- Fixed top panel over the front of a pool robot's hull. The space below runs at up to 3 kPa suction. Sun, chlorinated water.
- Coordinates in mm: x across, y rearward from the front axle, z up from the floor.
- It lies on the shell's ledge, z = 186 − 0.148y, about 280 wide. The ledge runs along the flanks, outside x ±120.5, and at the two front corners. Screws come from below at (±80, −11) and (±126.5, 120), through pads that stand 1 above the ledge.
- A hinged lid meets its rear edge at y 136, bowed 7 rearward over the middle 100. Little water may leak there.
- Hinge blocks seat at z 201, with screws at x ±41.8 and ±72.2, y 98 and 128. The lid's two arms, 18 wide at x ±57, turn in them on pins at y 112, z 206, and pass under the panel's rear edge.
- A removable outlet bezel, 88 across at (0, 71), stands on z 209. Its two lugs are 10 wide, reach radius 33 and turn 30°.
- To pass through: lens 53 × 20 at (69, 32); button 17 at (68, 67); cap 31 at (−61, 34) with a tab 8 wide that reaches 22 from its centre toward −x; a hand, 121 wide, back to y 4, into a separate scoop that shuts its opening off from the suction. The cap's lanyard is tied round a bar at (−87, 34).
- 50,000 a year.

The panel is seen, sunlit and full of openings, so it is moulded in ASA with a 2.5 mm wall. Suction presses on it with about 0.28 × 0.16 m × 3 kPa = 134 N, which the ledge carries along the flanks and at the front corners. The rear edge has no ledge for 241 mm between x ±120.5. There the dome and its ribs must span the gap, and the two rear screws keep its feet from spreading. The sag isn't worked out, so load a first moulding with 134 N and see that the lap stays close under the lid.

All screws enter from below into drafted bosses, so none shows. Ribs join the hinge bosses and spread the lid's load into the skin.

Along the rear edge a lap 1.8 mm thick runs on under the lid with a 0.25 mm gap. It chokes the leak through the seam, and is interrupted only where the hinge arms pass.

The bezel stands in a cup with a floor at z 209. Two slots let its lugs through. Under the floor each lug clicks over a bead and meets a stop, so the bezel comes off by hand.

The lens has 0.4 mm of room all round, and the button and cap 0.5 mm. The surface is raised 0.7 mm round them.

The model, in build123d:

```python
"""Deck."""

from functools import cache
from math import acos, atan2, cos, degrees, hypot, radians, sin, tan
from build123d import *

SUB, SIDES = Mode.SUBTRACT, (1, -1)
WALL = 2.5
HIGH, FAR = 260, 400  # beyond the product, for cutting bodies
DRAFT = tan(radians(0.7))
SMALL_PILOT = 2.3
SMALL_BOSS = 6.4
PILOT = 2.8
BOSS = 7.6
RING_FOOT = [(0, -64.5, 94), (60, -64.5, 94), (100, -64, 94), (125, -61, 100), (142, -52, 116), (148, -30, 133), (148.5, 15, 138), (148.5, 80, 128),
             (148.5, 140, 119), (148.5, 205, 109), (148, 240, 103), (143, 265, 99), (128, 284, 90), (96, 295, 80), (52, 299, 75), (0, 300, 75)]
RING_STEP = [(0, -60, 142), (60, -60, 142), (95, -59, 143), (117, -55, 145), (134, -45, 150), (143, -24, 156), (144.5, 17, 160), (144.5, 80, 151),
             (144.5, 140, 142), (144.5, 201, 133), (143, 231, 128), (136, 254, 124), (121, 272, 121), (92, 285, 120), (50, 292, 119), (0, 294, 119)]
RING_BROW = [(0, -45, 188), (60, -45, 188), (92, -42, 187), (114, -35, 186), (130, -23, 185), (138, -5, 184), (140, 20, 181), (140, 80, 172),
             (140, 140, 163), (140, 198, 154), (137, 222, 151), (129, 243, 148), (114, 261, 145), (88, 276, 143), (48, 285, 141), (0, 288, 141)]
RING_EDGE = [(0, -33, 215), (60, -32, 214), (90, -28, 211), (110, -21, 208), (125, -10, 205), (133, 6, 201), (135, 26, 198), (135, 80, 191),
             (135, 140, 182), (135, 195, 174), (132, 217, 171), (123, 235, 170), (107, 250, 169), (82, 264, 170), (45, 274, 174), (0, 277, 177)]
FLARE = [1, 1, 1, 0.9, 0.7, 0.3] + [0] * 10  # how hollow the nose is between step and brow
HULL_FLOOR, HULL_ROOF = 60, (233, -0.13)
CROWN_HALF, SHOULDER_RUN = 135, 9
CROWN = [(-50, 214, 16, 3.3, 0, 122), (-15, 216.5, 16, 3.3, 0, 122), (20, 217.5, 17, 3.3, 1, 120), (55, 217.5, 18, 3.4, 5, 117), (90, 216.5, 19, 3.4, 8, 114),
         (125, 214, 21, 3.4, 8.5, 112), (160, 210, 23.5, 3.2, 7, 109), (195, 203, 25, 2.8, 4, 106), (230, 193.5, 26, 2.4, 1, 103), (265, 181.5, 27, 2, 0, 102),
         (300, 167, 28, 2, 0, 102)]


def polar(r, angle, at=(0, 0)):
    return at[0] + r * cos(radians(angle)), at[1] + r * sin(radians(angle))


def both(points):
    """The points and their mirror images in x."""
    return [(s * p[0], *p[1:]) for p in points for s in SIDES]


def block(x0, x1, y0, y1, z0, z1):
    return Solid.make_box(abs(x1 - x0), abs(y1 - y0), abs(z1 - z0), Plane((min(x0, x1), min(y0, y1), min(z0, z1))))


def outline(points):
    """A closed wire through (x, y) or (x, y, corner radius)."""
    edges, corners = [], []
    for before, p, after in zip(points[-1:] + points[:-1], points, points[1:] + points[:1]):
        here = Vector(p[:2])
        if len(p) < 3 or not p[2]:
            corners.append((here, None, here))
            continue
        a, b = (Vector(before[:2]) - here).normalized(), (Vector(after[:2]) - here).normalized()
        half = acos(a.dot(b)) / 2
        corners.append((here + a * p[2] / tan(half), here + (a + b).normalized() * p[2] * (1 / sin(half) - 1), here + b * p[2] / tan(half)))
    for (start, middle, end), following in zip(corners, corners[1:] + corners[:1]):
        if middle:
            edges.append(Edge.make_three_point_arc(start, middle, end))
        if (following[0] - end).length > 1e-6:
            edges.append(Edge.make_line(end, following[0]))
    return Wire(edges)


def prism(wire, z0, z1, plane=Plane.XY):
    return Solid.extrude(Face(plane.offset(z0) * wire), plane.z_dir * (z1 - z0))


def disc(r, z0, z1, at=(0, 0)):
    return Solid.make_cylinder(r, z1 - z0, Plane((*at, z0)))


def turned(profile, at=(0, 0)):
    """A round body from its (r, z) outline."""
    return Pos(at) * Solid.revolve(Face(Plane.XZ * outline(profile)), 360, Axis.Z)


def post(at, root, tip, d):
    """A drafted boss, d across at its tip."""
    return turned([(0, root), (d / 2 + abs(tip - root) * DRAFT, root), (d / 2, tip), (0, tip)], at)


def cored(at, mouth, floor, d):
    """A drafted hole, d across at its mouth."""
    return post(at, mouth, floor, d - 2 * abs(mouth - floor) * DRAFT)


def rectangle(x0, x1, y0, y1, r=0, back=None):
    back = r if back is None else back
    return [(x0, y0, r), (x1, y0, r), (x1, y1, back), (x0, y1, back)]


def grown(points, by):
    """An anticlockwise outline moved outward."""
    out = []
    for before, p, after in zip(points[-1:] + points[:-1], points, points[1:] + points[:1]):
        here = Vector(p[:2])
        u, v = (here - Vector(before[:2])).normalized(), (Vector(after[:2]) - here).normalized()
        m, n = Vector(u.Y, -u.X), Vector(v.Y, -v.X)
        moved = here + (m + n) * (by / (1 + m.dot(n)))
        out.append((moved.X, moved.Y, max(p[2] + (by if u.cross(v).Z > 0 else -by), 0.3) if len(p) > 2 and p[2] else 0))
    return out


def tapered(points, *levels):
    """A body through one outline at levels of (z, growth)."""
    return Solid.make_loft([Pos(0, 0, z) * outline(grown(points, by)) for z, by in levels], True)


def drafted(points, root, tip, by=0):
    """A body with that outline at its tip, and wider at its root."""
    return tapered(points, (root, by + abs(tip - root) * DRAFT), (tip, by))


def rib(a, b, root, tip, thick=1.4):
    run = Vector(b) - Vector(a)
    return Pos(a) * Rot(0, 0, degrees(atan2(run.Y, run.X))) * drafted(rectangle(0, run.length, -thick / 2, thick / 2), root, tip)


def across(points, half=FAR):
    """A (y, z) outline drawn across the robot."""
    return prism(outline(points), -half, half, Plane.YZ)


def facing(point, way):
    return Plane(point, z_dir=way).location


def hull_ring(half):
    steps = [0, 60, 98, 126, 150, 176, 210, 268, 328, 388, 420, 446, 472, 504, 546, 596]
    right = Edge.make_spline(list(half), [(1, 0, 0), (-1, 0, 0)], parameters=steps, scale=False)
    return Wire([right, right.mirror(Plane.YZ)])


def hull_ribs(inset):
    """Each station's line from the hull's floor to its roof, set in by a wall."""
    for k, (rings, flare) in enumerate(zip(zip(RING_FOOT, RING_STEP, RING_BROW, RING_EDGE), FLARE)):
        foot, step, brow, edge = map(Vector, rings)
        along = Vector(RING_STEP[k + 1]) - Vector(RING_STEP[k - 1]) if 0 < k < len(FLARE) - 1 else Vector(-1 if k else 1, 0, 0)
        run, rise = brow - step, edge - brow
        knee = step + Vector(run.X, run.Y, 0) * (0.5 + 0.2 * flare) + Vector(0, 0, run.Z) * (0.5 - 0.36 * flare)
        line = [foot, *(step * (1 - t) ** 2 + knee * 2 * t * (1 - t) + brow * t * t for t in (0, 0.25, 0.5, 0.75, 1)), edge]
        normals = [Vector(along.X, along.Y, 0).cross(b - a).normalized() for a, b in zip(line, line[1:])]
        line = [p - (a + b) * (inset / (1 + a.dot(b))) for p, a, b in zip(line, normals[:1] + normals, normals + normals[-1:])]
        fall, rise = line[0] - line[1], line[-1] - line[-2]
        line[0] += fall * ((HULL_FLOOR - inset - line[0].Z) / fall.Z)
        line[-1] += rise * ((HULL_ROOF[0] + HULL_ROOF[1] * line[-1].Y - line[-1].Z) / (rise.Z - HULL_ROOF[1] * rise.Y))
        yield line


@cache
def hull(inset=0):
    """Nose, flanks and tail: a skirt, the hollow band with the handle, and the chamfer."""
    rings = [hull_ring(half) for half in zip(*hull_ribs(inset))]
    bands = [Shell.make_loft(rings[:2], True), Shell.make_loft(rings[1:6]), Shell.make_loft(rings[5:], True)]
    return Solid(Shell([Face(rings[0]), *(f for band in bands for f in band.faces()), Face(rings[-1])])).fix()


def crown_height(x, row):
    _, top, fall, fullness, step, at = row
    t = min(max((abs(x) - at + SHOULDER_RUN) / (2 * SHOULDER_RUN), 0), 1)
    return top - fall * (abs(x) / CROWN_HALF) ** fullness - step * t * t * (3 - 2 * t)


def crown(x, y):
    before, after = next((a, b) for a, b in zip(CROWN, CROWN[1:]) if b[0] >= y)
    share = (y - before[0]) / (after[0] - before[0])
    return crown_height(x, before) * (1 - share) + crown_height(x, after) * share


@cache
def sky(inset=0):
    """All that lies over the domed top with its two shoulders."""
    sections = []
    for k, row in enumerate(CROWN):
        before, after = CROWN[max(k - 1, 0)], CROWN[min(k + 1, len(CROWN) - 1)]
        half = []
        for x in (0, 25, 50, 72, *(row[5] + d for d in (-17, -9, -4.5, 0, 4.5, 9, 17)), 158):
            across = crown_height(x + 0.5, row) - crown_height(x - 0.5, row)
            along = (crown_height(x, after) - crown_height(x, before)) / (after[0] - before[0])
            shift = inset * hypot(1, across, along) / (1 + across ** 2)
            half.append((x + across * shift, row[0], crown_height(x, row) - shift))
        points = [(-x, y, z) for x, y, z in half[:0:-1]] + half
        stations = (0, 25, 50, 72, 94, 102, 106.5, 111, 115.5, 120, 128, 158)
        top = Edge.make_spline(points, parameters=[-s for s in stations[:0:-1]] + list(stations))
        corners = [points[-1], (points[-1][0], row[0], HIGH), (points[0][0], row[0], HIGH), points[0]]
        sections.append(Wire([top, *(Edge.make_line(a, b) for a, b in zip(corners, corners[1:]))]))
    return Solid.make_loft(sections)


@cache
def skin(inset=0):
    return hull(inset) - sky(inset)


SEAT_Z, SEAT_SLOPE, SEAM = 186, -0.148, 0.2  # the ledge that deck and lid lie on
DECK_FRONT = [(0, -23), (61, -23), (88, -20), (104, -14.5), (113, -8), (121, 3)]
DECK_CORNER_R, DECK_LEAN = 13, 0.025
LID_SEAM_Y, LID_BULGE, LID_BULGE_HALF, LID_GAP = 136, 7, 50, 1.2
LAP, LAP_GAP, LAP_THICK = 2.6, 0.25, 1.8  # the deck runs on under the lid and shuts their seam against the pump's suction
HANDLE_HALF = 60.5
HANDLE_BACK = 4
DECK_SCREWS = both([(80, -11), (126.5, 120)])
PAD_OVER = 1
OUTLET, OUTLET_R, BEZEL_R = (0, 71), 27, 44
CUP_Z, CUP_BORE = 209, OUTLET_R + 2.7
BAYONET_TURN = 30
BAYONET_R = 33
BAYONET_WIDE = 10
WINDOW, WINDOW_LONG, WINDOW_WIDE = (69, 32), 53, 20
BUTTON, BUTTON_D = (68, 67), 17
PORT, CAP_D, CAP_TAB = (-61, 34), 31, (22, 8)
LANYARD_HOLES, LANYARD_HOLE = [(-87, 30), (-87, 38)], 4.5
PORT_PAD_TAIL, PORT_PAD_R, RAISE = (-92, 31), (18.5, 13), 0.7
HINGE_X = 57
HINGE_Z = 206
HINGE_ARM = 18
HINGE_SEAT = 201
HINGE_RAILS, HINGE_ROWS = (HINGE_X - 15.2, HINGE_X + 15.2), (98, 128)
HINGE_SCREWS = both([(x, y) for y in HINGE_ROWS for x in HINGE_RAILS])


def seat_z(y):
    return SEAT_Z + SEAT_SLOPE * y


def over_seat(lift=0):
    return across([(-FAR, seat_z(-FAR) + lift), (FAR, seat_z(FAR) + lift), (FAR, 2 * HIGH), (-FAR, 2 * HIGH)])


def oblong(at, long, wide):
    return rectangle(at[0] - long / 2, at[0] + long / 2, at[1] - wide / 2, at[1] + wide / 2, wide / 2)


def well(grow=0):
    """The room that deck and lid take out of the hull."""
    low, level, sunk = 120, 213, max(grow, 0)
    half = [(x * (1 + grow / 200), y - grow + (level - low) * DECK_LEAN, low) for x, y in DECK_FRONT]
    points = [(-x, y, z) for x, y, z in half[:0:-1]] + half
    corners = [points[-1], (points[-1][0], 40, low), (points[0][0], 40, low), points[0]]
    front = Wire([Edge.make_spline(points), *(Edge.make_line(a, b) for a, b in zip(corners, corners[1:]))])
    middle = Solid.extrude(Face(front), Vector(0, -DECK_LEAN, 1) * (HIGH - low)) & over_seat(-sunk)
    y = DECK_FRONT[-1][1] - grow
    flanks = across([(y - 4, HIGH), (y + 2, seat_z(y + 2) - sunk, DECK_CORNER_R + grow), (FAR, seat_z(FAR) - sunk), (FAR, HIGH)], 200)
    return middle + flanks


def ahead_of_lid(shift):
    y = LID_SEAM_Y + shift
    bulge = Edge.make_spline([(-LID_BULGE_HALF, y), (0, y + LID_BULGE), (LID_BULGE_HALF, y)], [(1, 0), (1, 0)])
    corners = [(LID_BULGE_HALF, y), (FAR, y), (FAR, -FAR), (-FAR, -FAR), (-FAR, y), (-LID_BULGE_HALF, y)]
    return prism(Wire([bulge, *(Edge.make_line(a, b) for a, b in zip(corners, corners[1:]))]), 0, 2 * HIGH)


def port_pad():
    run = Vector(PORT_PAD_TAIL) - Vector(PORT)
    way, spread = degrees(atan2(run.Y, run.X)), degrees(acos((PORT_PAD_R[0] - PORT_PAD_R[1]) / run.length))
    head = [polar(PORT_PAD_R[0], way + a, PORT) for a in (spread, 180, -spread)]
    tail = [polar(PORT_PAD_R[1], way + a, PORT_PAD_TAIL) for a in (-spread, 0, spread)]
    return Wire([Edge.make_three_point_arc(*head), Edge.make_line(head[2], tail[0]), Edge.make_three_point_arc(*tail), Edge.make_line(tail[2], head[0])])


def under_crown(*solids):
    """What of these stays below the middle of the top wall."""
    return Compound(list(solids)) - sky(WALL / 2)


def hinge_ribs():
    """They spread the hinges' load into the deck, shut in the pins, and stop the arms"""
    (inner, outer), (front, rear), edge = HINGE_RAILS, HINGE_ROWS, LID_SEAM_Y - 1.3
    yield rib((-inner, rear), (inner, rear), 220, HINGE_SEAT + 2)
    for s in SIDES:
        yield from (rib((s * x, front), (s * x, edge), 220, HINGE_SEAT + 0.2) for x in HINGE_RAILS)
        yield from (rib((s * x, y), (s * 100, y), 220, HINGE_SEAT + 1) for x, y in ((inner, front), (outer, rear)))
        yield rib((s * inner, edge - 1.6), (s * (HINGE_X + 5), edge - 1.6), 220, HINGE_Z + 2.75, 3)


def lap():
    """The step along the deck's rear edge that the lid shuts over without touching; the hinge arms pass through it."""
    ledge = (skin(WALL + LAP_GAP) & ahead_of_lid(LAP)) + (skin(WALL / 2) & ahead_of_lid(-LID_GAP / 2))
    arms = [block(x - HINGE_GAP / 2, x + HINGE_GAP / 2, 0, FAR, 0, HIGH) for x in (HINGE_X, -HINGE_X)]
    return (ledge - ahead_of_lid(-LAP) - skin(WALL + LAP_GAP + LAP_THICK) - arms) & over_seat(0.5)


def bayonet_stops(turn):
    """Each lug of the bezel clicks over a bead and meets a stop, toward which the swirl of the jet turns it"""
    half, under = BAYONET_WIDE / 2, CUP_Z - WALL
    stop = rib((CUP_BORE + 0.3, half + 1), (BAYONET_R + 3, half + 1), CUP_Z - 1, under - 2.5, 1.8)
    bead = facing((0, -half - 1.3, under + 1.6), (1, 0, 0)) * disc(2, CUP_BORE + 0.3, BAYONET_R + 1) & block(0, FAR, -FAR, FAR, 0, under + 1)
    return [Pos(OUTLET) * Rot(0, 0, turn) * shape for shape in (stop, bead)]


HINGE_GAP = HINGE_ARM + 0.6

with BuildPart() as deck:
    add(skin() & ahead_of_lid(-LID_GAP / 2))
    raised = [prism(port_pad(), 200, HIGH), prism(outline(oblong(WINDOW, WINDOW_LONG + 3, WINDOW_WIDE + 3)), 200, HIGH), disc(BUTTON_D / 2 + 2, 200, HIGH, BUTTON)]
    add(Compound(raised) - sky(-RAISE))
    add(turned([(0, 212), (BEZEL_R + 6, 212), (BEZEL_R + 6, 215), (BEZEL_R + 2.6, 217.4, 4), (BEZEL_R + 1.4, 219), (0, 219)], OUTLET))
    add(skin(WALL), mode=SUB)
    add(well(-SEAM), mode=Mode.INTERSECT)
    add(post(OUTLET, 215.8, CUP_Z - WALL, 2 * BEZEL_R + 5))  # the cup under the bezel
    add([post(OUTLET, 222, CUP_Z, 2 * BEZEL_R + 0.4), disc(CUP_BORE, 200, HIGH, OUTLET)], mode=SUB)
    add([lap(), *bayonet_stops(0), *bayonet_stops(180)])
    add(under_crown(*(post(p, 220, seat_z(p[1]) + PAD_OVER, BOSS) for p in DECK_SCREWS), *(post(p, 220, HINGE_SEAT, SMALL_BOSS) for p in HINGE_SCREWS)))
    first, *others = hinge_ribs()
    add(under_crown(first.fuse(*others)))
    add([cored(p, seat_z(p[1]) + PAD_OVER, crown(*p) - 3, PILOT) for p in DECK_SCREWS] + [cored(p, HINGE_SEAT, round(crown(*p) - 2, 1), SMALL_PILOT) for p in HINGE_SCREWS], mode=SUB)
    with BuildSketch(Plane.XY.offset(200)):
        with Locations((0, HANDLE_BACK - 20)):
            RectangleRounded(2 * HANDLE_HALF, 40, 2)
        with Locations(WINDOW):
            SlotOverall(WINDOW_LONG + 0.8, WINDOW_WIDE + 0.8)
        with Locations(BUTTON):
            Circle(BUTTON_D / 2 + 0.5)
        with Locations(PORT):
            Circle(CAP_D / 2 + 0.5)
            RectangleRounded(CAP_TAB[0] + 0.5, CAP_TAB[1] + 1, 3, align=(Align.MAX, Align.CENTER))
        with Locations(*LANYARD_HOLES):
            Rectangle(LANYARD_HOLE, LANYARD_HOLE)
        with Locations(OUTLET):
            Rectangle(2 * BAYONET_R + 1, BAYONET_WIDE + 1, rotation=-BAYONET_TURN)
    extrude(amount=30, mode=SUB)

result = deck.part
```
